This block carries the air passages and sliding spool that switch a spring-return actuator. The datum is the middle of the actuator's pad: x along it, z up, depth outward.

- Pad: ports A (x -12) and B (x 12) at z 0, sealed by 16 x 2 mm O-rings; M5 screws at (-12, 16) and (12, -16).
- Spool: 10 mm, along x at depth 14, z 2. Its O-rings sit at x -8.5 and 10 and move 7 mm towards -x.
- At rest A joins the exhaust; switched, A joins the inlet. B always joins the exhaust.
- Inlet G1/4 and exhaust G1/8 face down.
- A cover (x -30) and a pilot unit (x 31) each take two M3 screws, at depth 5, z 15 and depth 22, z -15.
- The pilot unit needs inlet air at depth 14, z -10.5, sealed by a 1 mm O-ring, and a vent at depth 7, z 8.
- Air up to 8 bar; 3,000 a year.

Crossing bores with a sealing finish are best machined, so I cut the block from 6061-T6 bar, 61 x 27 x 40 mm, and keep every passage a straight drilling.

From the spool's bore, port A opens at x -12, the inlet at -2 and the exhaust at -22. The first O-ring stands between A and the inlet at rest, and between A and the exhaust when switched.

An O-ring sliding over a drilled edge would be cut. Round A and the inlet the bore is therefore opened to 10.6 mm, with ramps of 18°. The ring crosses A in use, and the inlet when the spool is pushed in, without touching the holes.

A 4 mm passage along the whole block joins B and the pilot's vent to the exhaust. Pilot air leaves the inlet's floor, beyond its thread, through a 2.5 mm hole sloped at 10°. That floor must be milled flat, as drawn: only 2.1 mm of metal parts it from the opened spool bore, and the 3.5 mm point of an ordinary 11.8 mm drill would break through and leave an edge in the O-ring's way.

The pad's O-rings lie in recesses 1.5 mm deep, a 25 % squeeze. The M5 heads sink into open notches 5 mm deep.

CAD program (FreeCAD, mm):

```python
"""Valve block."""

import FreeCAD as App
import Part
from FreeCAD import Vector
from math import copysign, radians, tan

G14, G18 = 13.16, 9.73  # pipe threads G1/4 and G1/8
PITCH = {3: 0.5, 4: 0.7, 5: 0.8, 6: 1, 8: 1.25, 12: 0.75, 20: 1.5, G14: 1.337, G18: 0.907}
CORE = {d: round((d - p) * 20) / 20 for d, p in PITCH.items()}  # tap drills
LEAD_IN = 30
SEAL_LEAD = 1


def corners(x, y):
    return [(x, y), (-x, y), (-x, -y), (x, -y)]


def plane(origin, x_dir, z_dir):
    x_dir, z_dir = Vector(*x_dir), Vector(*z_dir)
    return App.Placement(Vector(*origin), App.Rotation(x_dir, z_dir.cross(x_dir), z_dir, "ZXY"))


NAMUR_SCREWS, NAMUR_PORTS, PORT_THREAD = corners(12, 16), [(-12, 0), (12, 0)], 12.5  # NAMUR pad, ports A and B
BLOCK_X = (-30, 31)
BLOCK_T = 27
BLOCK_H = 40
SPOOL_Y = -14
SPOOL_Z = 2
SPOOL_BORE = 10
BLOCK_SCREWS, BLOCK_NOTCH = [NAMUR_SCREWS[1], NAMUR_SCREWS[3]], (9.5, 5)
BLOCK_FRONT = plane((0, -BLOCK_T, 0), (1, 0, 0), (0, -1, 0))
BLOCK_BACK = plane((0, 0, 0), (1, 0, 0), (0, 1, 0))
BLOCK_UNDER = plane((0, SPOOL_Y, -BLOCK_H / 2), (1, 0, 0), (0, 0, -1))
BLOCK_END = plane((BLOCK_X[1], SPOOL_Y, SPOOL_Z), (0, 1, 0), (1, 0, 0))
BLOCK_START = plane((BLOCK_X[0], SPOOL_Y, SPOOL_Z), (0, -1, 0), (-1, 0, 0))
END_SCREWS, END_THREAD = [(9, 13), (-8, -17)], 8.5  # from the spool's axis
FACE_SEAL, WORK_D = (20, 1.5), 3.2
WORK_LINKS = [((NAMUR_PORTS[0][0], -SPOOL_Z), -SPOOL_Y), ((NAMUR_PORTS[1][0], -6.3), 8)]  # A to the spool, B to the rebreather: place, depth
REBREATHER, LINK_D = (7, 6), 4  # joins port B and the pilot piston's back to the exhaust, so the spring chambers fill with spent air
AIR_PORTS = [((0, 0), G14, PORT_THREAD), ((-22, -2), G18, 8.5)]  # inlet, exhaust
AIR_LINKS = [((-2, 0), 22), ((-22, -4.3), 30)]  # from these to the spool: place, depth
RELIEF_D, RAMP = 10.6, 0.9  # round port A and the inlet: the seal crosses them on ramps of 18 degrees, clear of the drilled edges
RELIEFS = [(x, hole / 2 + 0.1) for x, hole in ((NAMUR_PORTS[0][0], WORK_D), (AIR_LINKS[0][0][0], LINK_D))]
FEED, FEED_D, FEED_DEPTH, FEED_SLOPE, FEED_SEAL = (0, -12.5), 2.5, 27.5, 10, (4.8, 0.8)  # pilot air from the inlet's floor, beyond the thread
FEED_MOUTH = App.Placement(BLOCK_END.multVec(Vector(*FEED, 0)),
                           App.Rotation(Vector(0, 1, 0), FEED_SLOPE) * BLOCK_END.Rotation)


def holes(plane, places, d, depth):
    down = plane.Rotation.multVec(Vector(0, 0, -1))
    return [Part.makeCylinder(d / 2, depth, plane.multVec(Vector(x, y, 0)), down) for x, y in places]


def drill_depth(d, thread):
    return round(thread + 1.5 * PITCH[d] + 0.05, 1)


def tapped(plane, places, d, thread):
    return holes(plane, places, d, thread) + holes(plane, places, CORE[d], drill_depth(d, thread))


def lead_in(plane, d, length):
    """Eases an O-ring into the mouth of its bore."""
    down = plane.Rotation.multVec(Vector(0, 0, -1))
    return Part.makeCone(d / 2 + length * tan(radians(LEAD_IN)), d / 2, length, plane.Base, down)


def relief_groove(x, half):
    along = Vector(1, 0, 0)
    ramp_in = Part.makeCone(SPOOL_BORE / 2, RELIEF_D / 2, RAMP, Vector(x - half - RAMP, SPOOL_Y, SPOOL_Z), along)
    middle = Part.makeCylinder(RELIEF_D / 2, 2 * half, Vector(x - half, SPOOL_Y, SPOOL_Z), along)
    ramp_out = Part.makeCone(RELIEF_D / 2, SPOOL_BORE / 2, RAMP, Vector(x + half, SPOOL_Y, SPOOL_Z), along)
    return middle.multiFuse([ramp_in, ramp_out])


def notch(x, z):
    """Clears a screw's head, open to the block's edge."""
    r, y = BLOCK_NOTCH[0] / 2, -BLOCK_T
    a, b = Vector(x - r, y, z), Vector(x + r, y, z)
    c, d = Vector(x + r, y, 2 * z), Vector(x - r, y, 2 * z)
    wire = Part.Wire([
        Part.Arc(a, Vector(x, y, z - copysign(r, z)), b).toShape(),
        Part.LineSegment(b, c).toShape(),
        Part.LineSegment(c, d).toShape(),
        Part.LineSegment(d, a).toShape(),
    ])
    return Part.Face(wire).extrude(Vector(0, BLOCK_NOTCH[1], 0))


length = BLOCK_X[1] - BLOCK_X[0]
part = Part.makeBox(length, BLOCK_T, BLOCK_H, Vector(BLOCK_X[0], -BLOCK_T, -BLOCK_H / 2))
part = part.makeFillet(1, [e for e in part.Edges if e.BoundBox.XLength > 1])

cuts = holes(BLOCK_END, [(0, 0)], SPOOL_BORE, length)
cuts.append(lead_in(BLOCK_END, SPOOL_BORE, SEAL_LEAD))
cuts += holes(BLOCK_END, [REBREATHER], LINK_D, length)
cuts += holes(FEED_MOUTH, [(0, 0)], FEED_D, FEED_DEPTH)
cuts += holes(BLOCK_END, [FEED], *FEED_SEAL)
cuts += tapped(BLOCK_END, END_SCREWS, 3, END_THREAD)
cuts += tapped(BLOCK_START, [(-y, z) for y, z in END_SCREWS], 3, END_THREAD)
cuts += holes(BLOCK_BACK, NAMUR_PORTS, *FACE_SEAL)
for place, depth in WORK_LINKS:
    cuts += holes(BLOCK_BACK, [place], WORK_D, depth)
for x, half in RELIEFS:
    cuts.append(relief_groove(x, half))
for place, d, thread in AIR_PORTS:
    cuts += tapped(BLOCK_UNDER, [place], d, thread)
for place, depth in AIR_LINKS:
    cuts += holes(BLOCK_UNDER, [place], LINK_D, depth)
cuts += holes(BLOCK_FRONT, BLOCK_SCREWS, 5.5, BLOCK_T)
for x, z in BLOCK_SCREWS:
    cuts.append(notch(x, z))

for tool in cuts:
    part = part.cut(tool)

result = part.removeSplitter()
Part.show(result)
```
